At each end of the drone's hull, a left and a right rotor arm are clamped between two upright plates. Design the plate nearer the middle; we need 50 a year.

Datum: centre of the hull floor's underside, y across, z up. Each arm hangs on two screws with 6 mm shanks, at y ±76.7, z 26.7 and y ±145.2, z 42.4. A rotor pod lifts 140 N at y ±470; your plate takes half.

The floor's top is at z 1.5, with 3.2 mm holes at y ±28 and ±84. The deck's underside is at z 92, with M4 screws at y ±70. Both rows lie 11 mm from the arms' face, toward the middle. The hull's walls, at y ±116, stop just short of the plate; their top lips reach in to y ±99. Outside the walls, stay below z 88.

Four 6 mm leads and two 3 mm ones, with their plugs, must pass within y ±40, around z 42. Salt spray: a slit rubber sheet, glued to the plate's face toward the middle and lapping 6 mm round the leads' opening, keeps it out of the hull and the leads off the edge.

With 70 N at y 470, the outer screw pushes up with about 400 N and the inner one pulls down with 330 N. In 1.5 mm sheet the outer hole sees 400 / (6 × 1.5) = 44 MPa, which 5052 carries easily.

One plate runs right across, with cheeks out to y ±160, so the bending of the left and right arms meets in it and not in the hull's walls. Flanges at top and bottom stiffen it, the lower one 17 mm deep and the upper one 18 mm. The lower one takes rivets, the upper one clinch nuts for the deck's screws. They are 192 mm long, which leaves 3 mm to each lip. An M4 clinch nut needs 6.9 mm from its centre to the flange's edge, or the edge bulges and the nut holds less. A depth of 17 mm would leave only 6 mm there; 18 mm leaves 7 mm.

The leads get a window of 96 × 62 mm with 10 mm corners. It leaves nearly 26 mm of sheet to the inner screw holes, and the strips above and below it carry the bending as a couple of under 400 N.

The plate is laser cut and folded. The screw holes are reamed afterwards in a jig, because folding would shift them.

CAD program (build123d, mm):

```python
"""Inner bulkhead."""

from build123d import *

POD_Y = 470
POD_Z = 88
DIHEDRAL = 8
TRAY_T = 1.5
TRAY_HALF = 116
TRAY_H = 92
PLATE_T, FLANGE, FLANGE_HALF, FLANGE_HOLE = 1.5, 17, 96, 11  # bulkheads
UPPER_FLANGE = 18  # an M4 clinch nut needs 6.9 from its centre to the edge
CHEEK = [(FLANGE_HALF, 9), (TRAY_HALF, 9), (160, 15), (160, 73), (TRAY_HALF, 84), (FLANGE_HALF, 84)]
WINDOW, WINDOW_R, WINDOW_Z = (96, 62), 10, 45  # cable way in the inner bulkheads
RIVET_HOLE = 3.2
RIVET_YS = (-84, -28, 28, 84)
CLINCH = {3: (4.2, 6.3, 1.5), 4: (5.4, 7.9, 2)}  # hole, body, height
FLANGE_YS = (-70, 70)
ARM_BOLTS = [(-398, -6), (-328, 0)]  # along and above its middle line: upside down, the arm would meet the floor
BOLT_D = 6
BOLT_SPOTS = [tuple((Pos(0, POD_Y, POD_Z) * Rot(DIHEDRAL, 0, 0) * Pos(0, s, h)).position)[1:] for s, h in ARM_BOLTS]
BOLT_HOLES = [(b * y, z) for y, z in BOLT_SPOTS for b in (-1, 1)]


def circles(plane, diameter, spots):
    with BuildSketch(plane) as shape:
        with Locations(*spots):
            Circle(diameter / 2)
    return shape.sketch


def folded(plane, t, *corners):
    """The section of a folded sheet along its middle line, with an inside radius of one thickness."""
    points = [Vector(*c) for c in corners]
    ways = [(b - a).normalized() for a, b in zip(points, points[1:])]
    pairs = list(zip([ways[0], *ways], [*ways, ways[-1]]))
    mitres = [Vector(-u.Y - v.Y, u.X + v.X) * (t / 2 / (1 + u.dot(v))) for u, v in pairs]
    with BuildSketch(plane) as section:
        with BuildLine():
            Polyline(*[p + m for p, m in zip(points, mitres)], *[p - m for p, m in zip(points, mitres)][::-1], close=True)
        make_face()
        for p, m, (u, v) in list(zip(points, mitres, pairs))[1:-1]:
            inward = m if u.cross(v).Z > 0 else -m
            fillet(section.vertices().sort_by_distance(p + inward)[0], t)
            fillet(section.vertices().sort_by_distance(p - inward)[0], 2 * t)
    return section.sketch


def bulkhead(openings):
    """One of the two plates that an arm is bolted between; x = 0 is the face toward the arm."""
    low, high = TRAY_T + PLATE_T / 2, TRAY_H - PLATE_T / 2
    with BuildPart() as plate:
        extrude(folded(Plane.XZ, PLATE_T, (FLANGE, low), (PLATE_T / 2, low), (PLATE_T / 2, high), (UPPER_FLANGE, high)), amount=FLANGE_HALF, both=True)
        with BuildSketch(Plane.YZ) as cheeks:
            Polygon(*CHEEK, align=None)
            fillet(cheeks.vertices().group_by(Axis.X)[-1], 5)
            mirror(about=Plane.YZ)
        extrude(amount=PLATE_T)
        extrude(circles(Plane.YZ, BOLT_D, BOLT_HOLES), amount=PLATE_T, mode=Mode.SUBTRACT)
        extrude(openings, amount=PLATE_T, dir=(1, 0, 0), mode=Mode.SUBTRACT)
        extrude(circles(Plane.XY.offset(TRAY_T), RIVET_HOLE, [(FLANGE_HOLE, y) for y in RIVET_YS]), amount=PLATE_T, mode=Mode.SUBTRACT)
        extrude(circles(Plane.XY.offset(TRAY_H), CLINCH[4][0], [(FLANGE_HOLE, y) for y in FLANGE_YS]), amount=-PLATE_T, mode=Mode.SUBTRACT)
    return plate.part


with BuildSketch(Plane.YZ) as window:
    with Locations((0, WINDOW_Z)):
        RectangleRounded(*WINDOW, WINDOW_R)

result = bulkhead(window.sketch)
```
